This flange hangs a pump assembly from the underside of a vacuum chamber's base plate. One per machine, 20 a year.

Datum: the plate's underside and the axis of its 150 mm port. Round the port are eight M10 threads, 17 deep, on a 200 circle, the first 22.5 degrees from the machine's left-right line. Below, a tube of 154 outside and 150 inside is to be joined to the flange; its end stops 8 below the plate. The seal is an FKM ring of 160 bore and 5 cord, and the plate's face is plain.

The assembly weighs up to 600 N, with its centre up to 200 off the axis. A valve cylinder can add a downward pull of 3.7 kN. Inside is high vacuum, so no trapped pockets, paint or zinc.

Vacuum and welding to a stainless tube both point to 304L, turned from bar. The disc is 225 across and 16 thick, with the port's full 150 bore.

From below, a socket of 154.3 takes the tube and stops it 8 short of the face, so the weld stays clear of the sealing surface. The ring's groove is in this face, because the plate is plain. Its inner wall is 160, so the ring hugs it, and the depth squeezes the cord by a little over a fifth.

Eight 11 mm holes on the 200 circle take M10 screws. The pull gives (600 + 3700) / 8 = 540 N each, and the 120 N m of overhang adds 2 × 120 / (8 × 0.1) = 300 N. That is little for an M10.

The model, in CadQuery:

```python
"""Riser flange."""

import cadquery as cq

PUMP_BORE = 150
PUMP_SEAL = (160, 5)
RISER_D = 154
CLEAR = {3: 3.4, 4: 4.5, 5: 5.5, 6: 6.6, 8: 9, 10: 11, 12: 13.5}  # clearance holes


def squeezed(cord):
    """The depth of an O-ring's groove: 23% squeeze."""
    return round(0.77 * cord, 1)


def groove_width(cord):
    return round(1.35 * cord, 1)


def face_groove(bore, cord):
    """The ring hugs the groove's inner wall."""
    return (
        cq.Workplane("XY")
        .circle(bore / 2 + groove_width(cord))
        .circle(bore / 2)
        .extrude(-squeezed(cord))
    )


ISO_T = 16
ISO_SOCKET = 8


def iso_disc(d):
    socket = (
        cq.Workplane("XY", origin=(0, 0, -ISO_T))
        .circle((RISER_D + 0.3) / 2)
        .extrude(ISO_T - ISO_SOCKET)
    )
    return cq.Workplane("XY").circle(d / 2).circle(PUMP_BORE / 2).extrude(-ISO_T).cut(socket)


def make_riser_flange():
    return (
        iso_disc(225)
        .cut(face_groove(*PUMP_SEAL))
        .copyWorkplane(cq.Workplane("XY"))
        .polarArray(200 / 2, 22.5, 360, 8)  # ISO-F160
        .hole(CLEAR[10])
    )


result = make_riser_flange()
```
